- Closes the tip of a hollow pallet fork and leads it into the pallet. Datum: the front edge of the fork's top plate, on its centreline.
- The top plate's underside is 49 mm above the fork's lower edge. The plate narrows from 180 mm wide, 55 mm back, to 94 mm at the datum.
- The fork's side bars end 61 mm behind the datum, 180 mm apart outside and 49 mm high.
- On the front sit a photoelectric sensor with a 12 mm barrel, on the centreline, and a plastic cap held by two M5 screws 52 mm apart, all three 24.5 mm below the top plate's underside. The sensor's body and lead need the space behind.
- Load: scrapes and bumps against pallet blocks. The tip should ride up over the edge of a bottom board, not catch it.
- Two per truck, 400 a year.

A solid tip would leave no room for the sensor, so the nose is one strip of 5 mm S235 with two bends. Its front is 94 wide, taken to the sharp corners, and the wings run back at about 38 degrees to the fork's full 180, following the top plate. At their outer faces they stop 5 short of the side bars. The ends are cut square to the wings, so the inner corners reach 3 further back and leave 1.95 to the bars for bending tolerance; wings that stopped 3 short would leave 0.02. The upper edge is welded to the top plate.

The front face ends 6 above the fork's underside. Along the wings the lower edge climbs those 6 mm over 61, so the tip slides up a board's edge.

Three holes are cut and tapped in the flat front: M12 x 1 for the sensor and two M5 for the cap. At 5 mm the wall holds six turns of M5 thread, so the cap's screws need no nuts inside the closed tip.

The model, in OpenSCAD:

```openscad
// Fork nose. X points forward and Z up; the origin is on the front's outer face, on the centreline, 24.5 below the top plate's underside.

$fn = 96;

SIDES = [-1, 1];  // near, far
FORK_W = 180;
FORK_LOW = 30;
FORK_TOP = 85;
FORK_T = 6;
TAPER_X = 1565;
NOSE_X = 1626;
TIP_HALF = 47;
TIP_RISE = 6;

t = 5;         // strip thickness
r = 6;         // inside bend radius
steps = 16;    // facets in each bend
eps = 0.01;

start = TAPER_X + 5 - NOSE_X;  // the wings' inner corners reach 3 further back, towards the side bars
half = (FORK_TOP - FORK_T - FORK_LOW) / 2;
wing = norm([start, FORK_W / 2 - TIP_HALF]);
turn = atan2(-start, FORK_W / 2 - TIP_HALF);
bend = [-r - t, TIP_HALF - (r + t) * tan(turn / 2)];  // centre of the far bend

// One face of the bent strip, from the near end to the far end, with bend radius q.
function face(q) = let (d = q - r - t) [
    [start + d * cos(turn), -FORK_W / 2 - d * sin(turn)],
    for (i = [0 : steps]) let (a = turn * (i / steps - 1))
        [bend.x + q * cos(a), -bend.y + q * sin(a)],
    for (i = [0 : steps]) let (a = turn * i / steps)
        [bend.x + q * cos(a), bend.y + q * sin(a)],
    [start + d * cos(turn), FORK_W / 2 + d * sin(turn)]
];

// The section of the bent strip.
module folded() {
    inner = face(r);
    polygon(concat(face(r + t), [for (i = [len(inner) - 1 : -1 : 0]) inner[i]]));
}

// The near wing's lower edge.
module wing_edge() {
    translate([start, -FORK_W / 2, -half])
        rotate([90, 0, 90 - turn])
            translate([0, 0, -t])
                linear_extrude(t)
                    polygon([
                        [0, 0],
                        [wing - 10, TIP_RISE],
                        [wing - 10, TIP_RISE + eps],
                        [0, TIP_RISE + eps]
                    ]);
}

module rod(d, y) {
    translate([eps, y, 0])
        rotate([0, -90, 0])
            cylinder(d = d, h = t + 2 * eps);
}

difference() {
    union() {
        translate([0, 0, TIP_RISE - half])
            linear_extrude(2 * half - TIP_RISE)
                folded();
        for (s = SIDES)  // the underside rises towards the tip, to ride over a pallet's bottom board
            mirror([0, s > 0 ? 1 : 0, 0])
                wing_edge();
    }
    for (h = [[12, 0], [5, -26], [5, 26]])
        rod(h[0], h[1]);
}
```
